A small robot's head needs a cover over its switch board, which also finishes the head like the peak of a cap.

Datum: the front edge of the switch housing's flat top. That top, of PVC sheet, is 21 mm wide, runs 9.5 mm to the rear with its last 2 mm rounded, and is the only surface to fix to. The board stands directly in front of the edge, its upper edge slightly below the top. Its solder pins stick out to 3.5 mm ahead of the datum. Fingers coming from above should not touch them. The head is 23 mm wide and the cover should not overhang its sides.

Pupils will pick the robot up by this piece, so it carries about 0.5 N. It stays on for good. We build 1,000 robots a year and want no costly tool for it.

The cover can only be fixed behind the pins it protects, so it is a short shelf cemented to the housing. I make it from 1 mm PVC, die-cut and folded hot once.

The flat part is 13 mm long. Half of it, 6.5 mm, lies on the housing as the cemented joint; the other half reaches forward and passes the pin tips by 3 mm. The joint of 6.5 by 21 mm is ample for the robot's 0.5 N weight. It also stops short of the housing's rounded rear edge.

At the front a 1.8 mm brim turns down by 30°. It gives the peak its look and stiffens the free edge, while staying clear of the pins. The width of 22.5 mm keeps the cap 0.25 mm inside the head on each side. The brim's corners are rounded to 1 mm and the rear ones to 0.5 mm, since fingers hold them.

The model, in FreeCAD:

```python
"""Cap. Upside down: z points down and x to the rear.

The origin is the middle of the top face's rear edge; the datum, the housing's front edge, lies at x = -6.5, z = 1.
"""

import math
import FreeCAD as App
import Part
from FreeCAD import Vector

T = 1  # PVC sheet
FOLD_R = 1
CORNER_R = 0.5  # corners of the blanks
CAP_W = 22.5
CAP_FRONT, CAP_BACK = -9.5, 3.5  # from the robot's middle, which is 3 mm behind the datum
BRIM, BRIM_ANGLE = 1.8, 30
CAP_R = 1
OUTER_R = FOLD_R + T


def polar(r, angle):
    return Vector(r * math.cos(math.radians(angle)), 0, r * math.sin(math.radians(angle)))


CAP_PROFILE = [Vector(CAP_FRONT - CAP_BACK, 0, 0) + polar(BRIM, 180 - BRIM_ANGLE), Vector(CAP_FRONT - CAP_BACK, 0, 0), Vector(0, 0, 0)]


def folded(profile):
    """Section of a strip folded along that face; the sheet lies inside its first fold."""
    tip, corner, rear = profile
    centre = corner + Vector(OUTER_R * math.tan(math.radians(BRIM_ANGLE / 2)), 0, OUTER_R)
    angles = [-90 - BRIM_ANGLE, -90 - BRIM_ANGLE / 2, -90]
    outer = [centre + polar(OUTER_R, angle) for angle in angles]
    inner = [centre + polar(FOLD_R, angle) for angle in angles]
    inner_tip = tip + polar(T, 90 - BRIM_ANGLE)
    inner_rear = rear + Vector(0, 0, T)
    section = [
        Part.LineSegment(tip, outer[0]),
        Part.Arc(*outer),
        Part.LineSegment(outer[2], rear),
        Part.LineSegment(rear, inner_rear),
        Part.LineSegment(inner_rear, inner[2]),
        Part.Arc(*reversed(inner)),
        Part.LineSegment(inner[0], inner_tip),
        Part.LineSegment(inner_tip, tip),
    ]
    return Part.Face(Part.Wire([curve.toShape() for curve in section]))


part = folded(CAP_PROFILE).translated(Vector(0, -CAP_W / 2, 0)).extrude(Vector(0, CAP_W, 0))
part = part.makeFillet(CAP_R, [e for e in part.Edges if abs(e.Length - T) < 1e-6 and e.CenterOfMass.x < CAP_PROFILE[0].x + T / 2])
part = part.makeFillet(CORNER_R, [e for e in part.Edges if abs(e.Length - T) < 1e-6 and abs(e.CenterOfMass.x) < 1e-6])

result = part
Part.show(result)
```
